- Job: the DN100 clamp end of a high-vacuum adapter, carrying a much smaller tube. 400 a year.
- Datum: the sealing face and its axis; sizes in mm.
- Envelope, by ISO 1609: 130 outside, 12 thick.
- Centering ring: spigot 101.9 outside, 99 inside, enters 2.05; seat diameter 102 +0.2/0. Its web bears at about 104.
- O-ring contact: 107 to 120.
- Four clamps hook in behind: claws about 20 wide, in a groove 125 outside and at least 5 wide.
- A 3 mm collar wire runs round the rim, centred 4.5 behind the face.
- Tube: 304L, 63.5 outside, 60.3 bore, its end 6 behind the face, square at the bore and chamfered 0.3 outside to clear a corner radius. The joint is permanent and helium-tight, with no gas trapped on the vacuum side.
- Load: 14 N·m of bending at the face, threefold margin on yield at 130 °C.

The tube is 304L and must be joined helium-tight, so the flange is 304L too and is welded from inside the bore. A socket 63.8 mm across and 6 mm deep takes the tube against a shoulder; its 0.15 mm gap vents outside.

If one claw takes all the bending, it pulls with 14 N·m / 112 mm = 125 N, 27.6 mm out from the socket wall. Across 110 × 7 mm of flange that is only 4 MPa. Weld heat shapes the front instead: an open recess 3 mm deep would leave 3 mm of metal in front of the seam. A ring groove, 95 to 102.1 mm, keeps 6 mm there, and its land clears the spigot by 2 mm a side.

The ring is cut from plate and turned. The face grooves are milled, since our lathe has no face-grooving blade. The front is turned last, so the centering wall and sealing face are finished together. The claw groove is 6 mm wide and 2 mm deep, inside a 2.5 mm lip.

CAD program (FreeCAD, mm):

```python
"""Large flange."""

import FreeCAD as App
import Part
from FreeCAD import Vector

TUBE_OD = 63.5  # 2.5 in drawn tube
TUBE_WALL = 1.6
BORE = TUBE_OD - 2 * TUBE_WALL  # flush with the tube's
LARGE_OD = 130
LARGE_SEAT_OD = 102.1  # 102 +0.2/0 at mid-tolerance; centres an ISO100 centering ring
LARGE_SEAT_ID = 95  # the seat is a ring groove round a flat land, which the ISO100 ring's 99 bore clears by 2 a side
LARGE_SEAT_R = 0.2  # at the foot of the centering wall
THICK = 12
SEAT_DEPTH = 3
CLAW_LIP = 2.5  # keeps ISO-K M8 claw clamps in their groove, 125 outside
CLAW_WIDTH = 6
CLAW_DEPTH = 2
WIRE_R = 1.5  # rim groove for the 3 mm retaining wire of a bolt collar
WIRE_Z = 4.5  # its middle, behind the sealing face
SOCKET_D = TUBE_OD + 0.3  # the 2.51 in weld socket; takes tube 0.25 oversize, and vents the weld's back
SOCKET_DEPTH = 6
CHAMFER = 0.5  # rim, claw groove and centering wall
DEBURR = 0.3  # all other outside edges but those of the weld seams
CORNER_R = 0.4  # inside corner of the socket
SHOULDER_Z = THICK - SOCKET_DEPTH  # the tube's end and the weld seam, behind the sealing face


def claw_groove(od):
    """Outer and inner diameter of the claw groove in a flange of this size."""
    outer = od - 2 * CLAW_LIP
    return outer, outer - 2 * CLAW_WIDTH


def circles(piece, z, *diameters):
    """The round edges of these diameters at height z."""
    edges = [e for e in piece.Edges if isinstance(e.Curve, Part.Circle) and abs(e.CenterOfMass.z - z) < 0.01]
    return [e for e in edges if any(abs(2 * e.Curve.Radius - d) < 0.01 for d in diameters)]


def ring(outer, inner, z, height):
    """A flat ring of these diameters, standing on height z."""
    base = Vector(0, 0, z)
    return Part.makeCylinder(outer / 2, height, base).cut(Part.makeCylinder(inner / 2, height, base))


def flange_body(od):
    """The flange without its centering groove. The sealing face lies on z = 0, the back at z = THICK."""
    claw_od, claw_id = claw_groove(od)
    flange = ring(od, BORE, 0, THICK)
    # Tube socket
    flange = flange.cut(Part.makeCylinder(SOCKET_D / 2, SOCKET_DEPTH, Vector(0, 0, SHOULDER_Z)))
    flange = flange.makeFillet(CORNER_R, circles(flange, SHOULDER_Z, SOCKET_D))
    # Claw groove; milled, as the lathe has no face-grooving blade
    flange = flange.cut(ring(claw_od, claw_id, THICK - CLAW_DEPTH, CLAW_DEPTH))
    # Rim groove, with its edges broken
    flange = flange.cut(Part.makeTorus(od / 2, WIRE_R, Vector(0, 0, WIRE_Z)))
    bevel = Part.makePolygon([
        Vector(od / 2 - 2 * DEBURR, 0, WIRE_Z - WIRE_R + DEBURR),
        Vector(od / 2 - 2 * DEBURR, 0, WIRE_Z + WIRE_R - DEBURR),
        Vector(od / 2, 0, WIRE_Z + WIRE_R + DEBURR),
        Vector(od / 2, 0, WIRE_Z - WIRE_R - DEBURR),
        Vector(od / 2 - 2 * DEBURR, 0, WIRE_Z - WIRE_R + DEBURR),
    ])
    flange = flange.cut(Part.Face(bevel).revolve(Vector(0, 0, 0), Vector(0, 0, 1), 360))
    flange = flange.makeChamfer(CHAMFER, circles(flange, 0, od) + circles(flange, THICK, od, claw_od, claw_id))
    return flange.makeChamfer(DEBURR, circles(flange, THICK, SOCKET_D))


flange = flange_body(LARGE_OD)
# Ring groove for the centering ring; milled, but for its turned centering wall
flange = flange.cut(ring(LARGE_SEAT_OD, LARGE_SEAT_ID, 0, SEAT_DEPTH))
flange = flange.makeFillet(LARGE_SEAT_R, circles(flange, SEAT_DEPTH, LARGE_SEAT_OD))
flange = flange.makeChamfer(CHAMFER, circles(flange, 0, LARGE_SEAT_OD))
flange = flange.makeChamfer(DEBURR, circles(flange, 0, LARGE_SEAT_ID, BORE))

result = flange
Part.show(result)
```
